In the nose of a small rotary drive, two ball bearings of 55 mm outside diameter sit against a shoulder. This part holds their outer rings there against 290 N pulling forward. Measured forward from the front bearing's face, the aluminium housing has an M56 x 0.5 internal thread from 0.6 to 3, where its neck ends. The outer ring's face runs from 50 to 55 mm diameter. Inside it turn the inner ring, 48.2 mm across, and a hub of 48 mm. A turning flange crosses in front at 3.5 and must not be touched. It is tightened once, from the front, before that flange goes on. Yearly need: 2,000.

There are only 3.5 mm between the bearing and the turning flange, so this is a flat threaded ring, 3 mm long and flush with the housing's neck. I turn and thread it on 6061 tube and part it off. Being the same metal as the housing, it keeps its fit as the drive warms.

The bore is 52 mm. That clears the turning hub by 2 mm all round and still leaves a land on the bearing's outer ring. The last part is reduced to 54.8 mm, so it passes beyond the end of the housing's thread and lands on the bearing.

The M56 thread is 2.1 mm long, about four turns. Taking half of its cylinder as the shear area, 290 N gives 290 / (π x 56 x 2.1 x 0.5) = 1.6 MPa. A slot 3 mm wide and 1 mm deep across the front takes a tenon spanner. The ring goes in with medium-strength thread locker, because a single turn out, 0.5 mm, would bring it against the turning flange.

CAD program (FreeCAD, mm):

```python
"""Lock ring.

z = 0 is its front face, flush with the housing's neck; z runs back to the bearing's face at z = 3.
NECK_Y and MAIN_Y are the stations of these two faces from the housing's square face, positive toward the back.
"""

import FreeCAD as App
import Part
from FreeCAD import Vector

EDGE = 0.3  # broken edges and lead-ins
FRAME = 68
NECK_Y = -6
MAIN = (45, 55, 6)
MAIN_Y = -3
LOCK_M, RACE_CLEAR_D = 56, 52  # the lock ring's thread, and the bore that clears the inner rings
LOCK_SLOT = (3, 1)  # width and depth for the tenon spanner
LOCK_L = MAIN_Y - NECK_Y
LOCK_OUTSIDE = [(LOCK_M, 0), (LOCK_M, LOCK_L - 0.9), (MAIN[1] - 0.2, LOCK_L - EDGE), (MAIN[1] - 0.2, LOCK_L)]


def half_section(points):
    """The face that a turned piece is revolved from."""
    corners = [Vector(d / 2, 0, z) for d, z in points]
    return Part.Face(Part.makePolygon(corners + corners[:1]))


section = half_section([*LOCK_OUTSIDE, (RACE_CLEAR_D, LOCK_L), (RACE_CLEAR_D, 0)])
ring = section.revolve(Vector(0, 0, 0), Vector(0, 0, 1), 360)
width, depth = LOCK_SLOT
ring = ring.cut(Part.makeBox(FRAME, width, depth, Vector(-FRAME / 2, -width / 2, 0)))

result = ring
Part.show(result)
```
